- Upper member of a hand-set cross slide; it carries the clamp that holds a coil's core.
- Datum: middle of its underside; x right, y back, z up, in mm.
- Runs 5 each way along x on a saddle's dovetail: 60°, 50 wide at the top, 7 high, with a 4 mm gib behind it to take up play.
- An M8 screw enters the right face (x 48) at z 8 and reaches 42 in. Its nut, 15 across and 15 high, stands on the saddle at x 27.4 in mid-travel. A collar, 14 across, fills the first 8 inside the face.
- The screw's end plate has M4 screws at (y ±35, z 6) and (y ±18, z 12.5).
- The clamp sits at z 18, with M5 threads opening downward at x −37 and 13, y −12 and 18.
- Worst load: 40 N down on a handle 174 in front.
- Oiled weekly, through a press-in ball oiler 5 across and 6 long. 200 a year.

A block of C45, 96 × 96 × 18, is milled from flat bar and nickel-plated. Dovetail and ways are cut in one set-up, so that they stay parallel.

- The load tips the slide with 40 × 174 = 7,000 N mm, or at most 140 N at the edges of the 50 dovetail.
- The groove is 7.3 deep over a 7 high dovetail, so the slide bears on its flat ways.
- Three M4 screws in the rear side, 30 apart, press the gib.
- A channel 16 wide and 15.5 deep clears the nut. It ends at x 14.9, where it meets the nut after 5 of travel to the right and so serves as the stop on that side. A 9 wide slot goes on for the screw's tip.
- The clamp's screws are sunk from below, with 5 of metal above their heads. The 5 high heads end at z 8, 1 above the dovetail.
- Oil enters at the left side and spreads through grooves 0.5 deep over the dovetail, as far as the screw.

The part in build123d (millimetres):

```python
"""Top slide. Its underside, the brief's z 0, is drawn at z = 68."""

import math
from functools import cache
from build123d import *

def heading(start, end):
    return math.degrees(math.atan2(end[1] - start[1], end[0] - start[0]))


def span(size, middle=0):
    return (middle - size / 2, middle + size / 2)


def grid(xs, ys):
    return [(x, y) for y in ys for x in xs]


PIN_PRESS = 0.02
PLAY = 0.04
END_PLAY = 0.1
CLEAR = {3: 3.4, 4: 4.5, 5: 5.5, 6: 6.6, 8: 9, 10: 11}
PITCH = {3: 0.5, 4: 0.7, 5: 0.8, 6: 1, 8: 1.25, 10: 1.5}
COUNTERBORE = {4: 7.5, 5: 9.5, 8: 15}
CORE_HOLE = {3: 2.5, 4: 3.3, 5: 4.2, 6: 5, 8: 6.8, 10: 8.5}
POINT = 0.3  # height of a drill's point, in diameters
RING_X = -15
TABLE = (2, 120)
SLIDE, SLIDE_TRAVEL = 96, 5
TOP_SLIDE_Z = 68
CLAMP_Z = 86
DOVETAIL_W, DOVETAIL_H, DOVETAIL_ANGLE, DOVETAIL_RELIEF = 50, 7, 60, 0.3
DOVETAIL_IN = DOVETAIL_H / math.tan(math.radians(DOVETAIL_ANGLE))
GIB_W = 4
GIB_SCREWS = (-30, 0, 30)
OIL_X, OIL_Y, OIL_Z, OIL_DROP = GIB_W / 2, 18, 12.5, 2.5  # in a way's frame: a gallery runs from the oiler to a hole over the way
OIL_GROOVE_W, OIL_GROOVE_DEPTH, OIL_GROOVE_SPAN, OIL_GROOVE_END = 3.2, 0.5, 38, -17
CHANNEL_W = 16
CHANNEL_R = 5
LEAD_NUT_D = 15
LEAD_D = 8
LEAD_L = 42
COLLAR_D = 14
COLLAR_L = 8
LEAD_NUT_AT = SLIDE / 2 - END_PLAY - COLLAR_L - SLIDE_TRAVEL - LEAD_NUT_D / 2  # from the middle
CHANNEL_END = LEAD_NUT_AT - LEAD_NUT_D / 2 - SLIDE_TRAVEL
X_SCREW_Z = 76
X_CHANNEL_Z = X_SCREW_Z + COLLAR_D / 2 + 0.5
X_PLATE_SCREWS = grid((-35, 35), (-2,)) + grid((-18, 18), (4.5,))
CLAMP_SCREWS = grid((-20, 30), (108, 138))


def on(frame, at, z=0, turn=0):
    return frame * Location((*at, z), (0, 0, turn))


def along(start, way):
    return Plane(start, z_dir=way).location


def shifted(spots, by):
    return [(x + by[0], y + by[1]) for x, y in spots]


WORLD = Location()
X_END = Plane((SLIDE / 2, 0, X_SCREW_Z), x_dir=(0, 1, 0), z_dir=(1, 0, 0)).location
OILER_SEAT = along((OIL_X, SLIDE / 2, OIL_Z), (0, 1, 0))  # in a way's frame
OILER = (5, 6)


def rod(d, z0, z1, *spots, mode=Mode.ADD):
    with Locations(*[(*at, (z0 + z1) / 2) for at in spots or [(0, 0)]]):
        Cylinder(d / 2, abs(z1 - z0), mode=mode)


def drill(d, z0, z1, *spots):
    rod(d, z0, z1, *spots, mode=Mode.SUBTRACT)


def drill_on(frame, d, z0, z1, *spots):
    with Locations(frame):
        drill(d, z0, z1, *spots)


def sink(points, face, floor, spots, frame):
    """Holes of one section, given as (diameter, depth) points from the level `face` toward the level `floor`."""
    tool = revolve(section((0, face), *[(d, face + math.copysign(depth, floor - face)) for d, depth in points]), Axis.Z, mode=Mode.PRIVATE)
    with Locations(*[on(frame, at) for at in spots or [(0, 0)]]):
        add(tool, mode=Mode.SUBTRACT)


def blind_finish(d, pilot, run_out, face, floor, spots, frame, lead):
    depth = abs(floor - face)
    mouth = [(d + 2 * lead, 0)] if lead else []
    sink([*mouth, (d, lead), (d, depth), (pilot, depth), (pilot, depth + run_out), (0, depth + run_out + POINT * pilot)], face, floor, spots, frame)


def blind_tap(d, face, floor, *spots, frame=WORLD, lead=0.2, pitches=2):
    """The core hole runs that many pitches past the tap."""
    blind_finish(d, CORE_HOLE[d], pitches * PITCH[d], face, floor, spots, frame, lead)


def prism(sketch, z0, z1, frame=WORLD, mode=Mode.ADD):
    extrude(frame * Pos(0, 0, z0) * sketch, z1 - z0, dir=Plane(frame).z_dir, mode=mode)


def cut_out(sketch, z0, z1, frame=WORLD):
    prism(sketch, z0, z1, frame, Mode.SUBTRACT)


def outline(points, radius=0):
    if sum(a[0] * b[1] - b[0] * a[1] for a, b in zip(points, [*points[1:], points[0]])) < 0:
        points = points[::-1]
    with BuildSketch() as sketch:
        Polygon(*points, align=None)
        if radius:
            fillet(sketch.vertices(), radius)
    return sketch.sketch


def oblong(xs, ys, radius=0):
    return outline([(xs[0], ys[0]), (xs[1], ys[0]), (xs[1], ys[1]), (xs[0], ys[1])], radius)


def window(size, at=(0, 0), radius=0, gap=0):
    return oblong(span(size[0] + 2 * gap, at[0]), span(size[1] + 2 * gap, at[1]), radius)


def strap(width, *points):
    """A bar with round ends through the points."""
    with BuildSketch() as sketch:
        for a, b in zip(points, points[1:]):
            with Locations(((a[0] + b[0]) / 2, (a[1] + b[1]) / 2)):
                SlotCenterToCenter(math.dist(a, b), width, rotation=heading(a, b))
    return sketch.sketch


def section(*points):
    """Half of a turned piece, from (diameter, z) points."""
    return Plane.XZ * outline([(d / 2, z) for d, z in points])


DOVETAIL_FOOT, DOVETAIL_LEAN = DOVETAIL_W / 2 - DOVETAIL_IN, DOVETAIL_IN / DOVETAIL_H
GROOVE_MOUTH = (-DOVETAIL_FOOT - PLAY / 2, DOVETAIL_FOOT + GIB_W + PLAY / 2)
GROOVE_CORNERS = [x + math.copysign(DOVETAIL_LEAN * (DOVETAIL_H + DOVETAIL_RELIEF), x) for x in GROOVE_MOUTH]


def dovetail_groove(z):
    """Section of the groove for the saddle's dovetail, its mouth at height z; the gib's room is on the sketch's right, the part's rear."""
    return outline([*[(x, z) for x in GROOVE_MOUTH], *[(x, z + DOVETAIL_H + DOVETAIL_RELIEF) for x in GROOVE_CORNERS[::-1]]])


def gib_screw_holes(frame):
    for y in GIB_SCREWS:
        drill_on(frame * along((SLIDE / 2, y, DOVETAIL_H / 2 + DOVETAIL_RELIEF), (-1, 0, 0)), 4, 0, (SLIDE - DOVETAIL_W) / 2)


def oil_ways(frame):
    """Oil runs from the oiler into a groove over the way, and along this to both flanks and to the lead screw."""
    roof, bore = DOVETAIL_H + DOVETAIL_RELIEF, OILER[0] - PIN_PRESS
    seat, gallery = OILER[1] + 0.5, SLIDE / 2 - OIL_Y + 2
    blind_finish(bore, round(bore - 0.2, 1), gallery - seat, 0, -seat, (), frame * OILER_SEAT, 0.2)
    drill_on(frame, OIL_DROP, roof, OIL_Z, (OIL_X, OIL_Y))
    across, lengthwise = grid(span(OIL_GROOVE_SPAN, OIL_X), (OIL_Y,)), grid((OIL_X,), (OIL_Y, OIL_GROOVE_END))
    cut_out(strap(OIL_GROOVE_W, *across) + strap(OIL_GROOVE_W, *lengthwise), roof, roof + OIL_GROOVE_DEPTH, frame)


@cache
def make_top_slide():
    screws = shifted(CLAMP_SCREWS, (RING_X - TABLE[0], -TABLE[1]))
    with BuildPart() as slide:
        prism(window((SLIDE, SLIDE), radius=1), TOP_SLIDE_Z, CLAMP_Z)
        cut_out(dovetail_groove(TOP_SLIDE_Z), *span(SLIDE), Plane.YZ.location)
        cut_out(oblong((CHANNEL_END, SLIDE), span(CHANNEL_W), CHANNEL_R), TOP_SLIDE_Z, X_CHANNEL_Z)
        gib_screw_holes(Location((0, 0, TOP_SLIDE_Z), (0, 0, 90)))
        oil_ways(Location((0, 0, TOP_SLIDE_Z), (0, 0, 90)))
        cut_out(strap(CLEAR[LEAD_D], (SLIDE / 2 - LEAD_L, 0), (SLIDE, 0)), TOP_SLIDE_Z, X_SCREW_Z + CLEAR[LEAD_D] / 2)
        blind_tap(4, 0, -8.5, *X_PLATE_SCREWS, frame=X_END)
        drill(CLEAR[5], TOP_SLIDE_Z, CLAMP_Z, *screws)
        drill(COUNTERBORE[5], TOP_SLIDE_Z, CLAMP_Z - 5, *screws)
    return slide.part


result = make_top_slide()
```
